This is the left half of the housing for a robot's front sensors. A matching half is glued to it on the centre plane. Widths are from that plane, lengths from the front panel, heights from the ground.

- Base plate: top at 796 mm, 13–174 mm back, with M4 screws from below at (92, 60), (83, 129) and (245, 150) mm.
- Body: 255 mm half-width; roof at 935 mm, starting 201 mm back.
- Mast: 76 mm half-width, back to 122 mm. It needs a free view forward.
- Front sensor pocket: a window 124–232 mm out and 803–914 mm high.
- Side camera: M12 stem with a flat, 72 mm back, 882 mm high. Ultrasonic sensor below: 19 mm body, 828 mm high. Both look sideways from beyond the body's face, within 290 mm.
- Front panel below: a notch in its top edge, 81 mm half-width at 779 mm high and 99 mm at 795 mm, to be closed.
- Rain and sun. 40 a year.

Windows, sensor seats and a recess face different ways, so a mould would need slides. At 40 a year I print it in PA12 and paint it. It is a 3 mm shell, open below, behind and at the centre plane, so powder falls out and leads go in easily.

The recess for the mast is 84 mm wide on this side and 130 mm deep, which clears the mast by about 8 mm and leaves its front open.

The side sensors each sit on a raised pad of their own, 271 mm out and 16 mm proud of the body, so they see along its face. The camera's hole is D-shaped, which keeps the picture upright. The sensor below has a 19.3 mm hole.

Three bosses, 16 mm high, take heat-set M4 inserts in 5 mm holes. A solid chin across the foot of the recess fills the front panel's notch with a gap of 1 mm below and 1.4 mm along the slanting edge, and has a shallow groove in its face.

The model, in CadQuery:

```python
"""Left brow."""

from math import radians, tan
import cadquery as cq

CLEAR = {3: 3.4, 4: 4.5, 5: 5.5, 6: 6.6, 8: 9, 10: 11, 12: 12.5}
HALF_W = 255
BROW_Z = 796
ROOF_R = 25
SEAM = 1
NOTCH_TOP, NOTCH_FOOT, NOTCH_Z = 99, 81, 779
VENT_W = 4
BROW_L, BROW_TOP, BROW_WALL, BROW_CORNER, BROW_EDGE = 200, 936, 3, 18, 9
RECESS_HALF, RECESS_L, LEDGE_Z = 84, 130, 810
BEZEL_WINDOW = [(124, 900), (138, 914), (220, 914), (232, 898), (232, 803), (146, 803), (124, 822)]
POD_X, POD_Y, POD_CAMERA_Z, POD_SONAR_Z, POD_FOOT, POD_FACE = 271, 72, 882, 828, (88, 50), (52, 34)
BRIDGE_Y = (13, 174)
BROW_SCREWS = [(92, 60), (83, 129), (245, 150)]
STEM_FLAT = 5.2  # from the axis of a camera's M12 stem; it keeps the camera upright
SONAR_HOLE = 19.3


def rounded(width, height, radius):
    """A rounded rectangle."""
    return cq.Sketch().rect(width, height).vertices().fillet(radius)


def stem_hole():
    """The D-shaped hole for a camera's stem."""
    return (
        cq.Sketch()
        .circle(CLEAR[12] / 2)
        .push([(0, STEM_FLAT + 0.1 + CLEAR[12] / 2)])
        .rect(CLEAR[12], CLEAR[12], mode="s")
        .reset()
        .vertices(">Y")
        .fillet(VENT_W / 2 + 0.2)
    )


def brow_form(inset):
    """The left half of the brow as a solid; with an inset, the room inside it."""
    past, side, top = 10 if inset else 0, HALF_W - inset, BROW_TOP - inset
    slant = inset * tan(radians(22.5))
    recess = (RECESS_HALF + inset, RECESS_L + inset)
    plan = (
        cq.Workplane("XY", origin=(0, 0, BROW_Z - past))
        .polyline([
            (-past, BROW_L + past), (-past, RECESS_L + inset), recess,
            (RECESS_HALF + inset, 8 + slant), (RECESS_HALF + 14 + slant, inset),
            (HALF_W - BROW_CORNER - slant, inset), (side, BROW_CORNER + slant), (side, BROW_L + past),
        ])
        .close()
        .extrude(BROW_TOP)
        .edges("|Z")
        .edges(cq.selectors.NearestToPointSelector((*recess, BROW_Z)))
        .fillet(24 + inset)
    )
    edge = BROW_EDGE + slant + inset
    bevel = (
        cq.Workplane("YZ")
        .polyline([(0, BROW_TOP), (0, BROW_TOP - edge), (edge, BROW_TOP)])
        .close()
        .extrude(HALF_W)
    )
    form = (
        cq.Workplane("XZ")
        .polyline([(-past, BROW_Z - past), (side, BROW_Z - past), (side, top), (-past, top)])
        .close()
        .extrude(-(BROW_L + past))
        .edges("|Y")
        .edges(">X and >Z")
        .fillet(ROOF_R - inset)
        .intersect(plan)
        .cut(bevel)
    )
    foot, face = (rounded(length - 2 * inset, height - 2 * inset, 12 - inset) for length, height in (POD_FOOT, POD_FACE))
    reach = POD_X - inset - (side - 1)
    for z in (POD_CAMERA_Z, POD_SONAR_Z):
        pod = (
            cq.Workplane("YZ", origin=(side - 1, POD_Y, z))
            .placeSketch(foot, face.moved(cq.Location(cq.Vector(0, 0, reach))))
            .loft(ruled=True)
        )
        form = form.union(pod)
    return form


def make_left_brow():
    """Half of the brow"""
    brow = brow_form(0).cut(brow_form(BROW_WALL))

    base = cq.Workplane("XY", origin=(0, 0, BROW_Z))
    for p in BROW_SCREWS:
        d = 17 if p[0] < HALF_W - 20 else 15
        brow = brow.union(base.center(*p).circle(d / 2).extrude(16))
    brow = brow.cut(cq.Workplane("XY", origin=(0, 0, BROW_Z)).pushPoints(BROW_SCREWS).circle(5 / 2).extrude(10))

    chin = (
        cq.Workplane("XZ", origin=(0, 0.5, 0))
        .polyline([
            (0, NOTCH_Z + SEAM), (NOTCH_FOOT - SEAM, NOTCH_Z + SEAM), (NOTCH_TOP - SEAM, BROW_Z),
            (NOTCH_TOP - SEAM, BROW_Z + 2), (RECESS_HALF + 2, LEDGE_Z), (0, LEDGE_Z),
        ])
        .close()
        .extrude(-(BRIDGE_Y[0] - 1.5))
    )
    slot = cq.Workplane("XZ", origin=(0, 0, BROW_Z - 2)).placeSketch(rounded(110, 6, 2)).extrude(-4)
    window = cq.Workplane("XZ").polyline(BEZEL_WINDOW).close().extrude(-(BROW_WALL + 1))
    camera = cq.Workplane("YZ", origin=(POD_X, POD_Y, POD_CAMERA_Z)).placeSketch(stem_hole()).extrude(-BROW_WALL)
    sonar = cq.Workplane("YZ", origin=(POD_X, POD_Y, POD_SONAR_Z)).circle(SONAR_HOLE / 2).extrude(-BROW_WALL)
    return brow.union(chin).cut(slot).cut(window).cut(camera).cut(sonar)


result = make_left_brow()
```
